A robot's teach pendant needs a holder on the sloping console at the front. The operator lifts it out upward with one hand, and it must stay put while the robot drives.

Datum: the top edge of the console's face, with u down the slope, v across from the middle and w out of the face. The face slopes 54° from level and ends at u = 107; beyond it is an open cable tray, whose front wall stands 73 mm ahead of the console's foot.

The pendant is 300 wide, 231 high, 40 thick and 1.6 kg, with 20 mm lower corners. Its 262 × 165 mm screen starts 18 mm above its lower edge. That edge should sit near u = 144, with the pendant 7° steeper than the face. Its 5.4 mm cable leaves the lower edge at v = 122 and must stay free.

The console has holes for M4 at u = 24, v = ±30 and ±90. Push buttons of 29 mm diameter sit at u = 32, v = 205, −175 and −212. Allow for a 100 N push on the screen. Yearly need: 200.

The pendant goes in from above, so the holder is a bed with a hook at the bottom and a wing at each side, all bent from 1.9 mm S235.

A 26 mm foot takes the four screws. From there the sheet rises 13.8 mm and runs back to the plane of the face at u = 146, which gives the 7°. The bed is 220 mm wide, and its lower end hangs free over the tray. The hook is as wide and so ends 9 mm short of the cable. A 100 N push at the screen's lower edge, 102 mm below the screws, makes about 85 MPa across their holes.

The hook covers the lowest 12 mm of the pendant and stays off the screen, which starts at 18. The wings fold 17 mm over each side, and the screen begins 19 mm in. They start 22 mm above the lower edge, beyond the pendant's rounded corners. Pocket and wings leave 1 mm of play in thickness and at each side.

The wings reach v = ±153, so a hand still gets at the buttons.

The model, in build123d:

```python
"""Cradle. The pendant slides in from above. A wing folds round each of its sides, so that it can neither slip sideways nor tip out."""

import math
from build123d import *

CLEAR = {2: 2.4, 2.5: 2.9, 3: 3.4, 4: 4.5, 5: 5.5, 6: 6.6, 8: 9, 10: 11}  # ISO 273
SHEET = 1.9
PENDANT = (231, 300, 40)
CRADLE_FOOT = (8, 34)
CRADLE_DOWN = 146
CRADLE_LEAN = 7
CRADLE_W = 220
CRADLE_SCREWS, CRADLE_HOOK, CRADLE_WING, CRADLE_LIP = [(24, y) for y in (-90, -30, 30, 90)], 14, (-60, -22), 17
DOWN = (Align.CENTER, Align.CENTER, Align.MAX)
CUT = Mode.SUBTRACT
FLIP = Rot(180, 0, 0)
HOME = Location()


def level(points, z, down=False):
    return [Pos(x, y, z) * (FLIP if down else HOME) for x, y in points]


def outline(points, plane=Plane.XY):
    """A polygon of (x, y) or (x, y, corner radius)."""
    with BuildSketch(plane) as sketch:
        Polygon(*[p[:2] for p in points], align=None)
        for p in points:
            if len(p) > 2:
                fillet(sketch.vertices().sort_by_distance((*p[:2], 0))[0], p[2])
    return sketch.sketch


def folded(points, t, radius, plane=Plane.XY):
    """The section of a bent sheet: it lies to the left of the line through the points, with one inside radius."""
    spots = [Vector(*p) for p in points]
    ways = [(b - a).normalized() for a, b in zip(spots, spots[1:])]
    near, far = [], []
    for spot, before, after in zip(spots, [ways[0], *ways], [*ways, ways[-1]]):
        across = spot + Vector(0, 0, 1).cross(before + after) * (t / (1 + before.dot(after)))
        turn = before.cross(after).Z
        radii = [(), ()] if abs(turn) < 1e-6 else [(radius + t,), (radius,)][::1 if turn > 0 else -1]
        near.append((spot.X, spot.Y, *radii[0]))
        far.append((across.X, across.Y, *radii[1]))
    return outline(near + far[::-1], plane)


def drill(places, d, depth):
    with Locations(*places):
        Cylinder(d / 2, depth, align=DOWN, mode=CUT)


CRADLE_BED = Pos(CRADLE_DOWN, 0) * Rot(0, CRADLE_LEAN, 0) * Pos(-SHEET, 0, SHEET)  # where the pendant's lower edge lies

with BuildPart() as cradle:
    rise, lip = (CRADLE_DOWN - CRADLE_FOOT[1]) * math.tan(math.radians(CRADLE_LEAN)), PENDANT[2] + 2 * SHEET + 1
    hook = [tuple(Vector(CRADLE_DOWN, 0) + Vector(x, lip).rotate(Axis.Z, -CRADLE_LEAN))[:2] for x in (0, -CRADLE_HOOK)]
    side = [(CRADLE_FOOT[0], 0), (CRADLE_FOOT[1], 0), (CRADLE_FOOT[1], rise), (CRADLE_DOWN, 0), *hook]
    extrude(folded(side, SHEET, 2, Plane.XZ), CRADLE_W / 2, both=True)
    outside = PENDANT[1] / 2 + 1 + SHEET
    wing = [(outside, -SHEET), (outside, lip - SHEET), (PENDANT[1] / 2 - CRADLE_LIP, lip - SHEET)]
    across = Plane(CRADLE_BED * Location(Plane.YZ.offset(CRADLE_WING[0])))
    extrude(folded([*[(-y, z) for y, z in wing[::-1]], *wing], SHEET, 2, across), CRADLE_WING[1] - CRADLE_WING[0])
    drill(level(CRADLE_SCREWS, SHEET), CLEAR[4], SHEET)

result = cradle.part
```
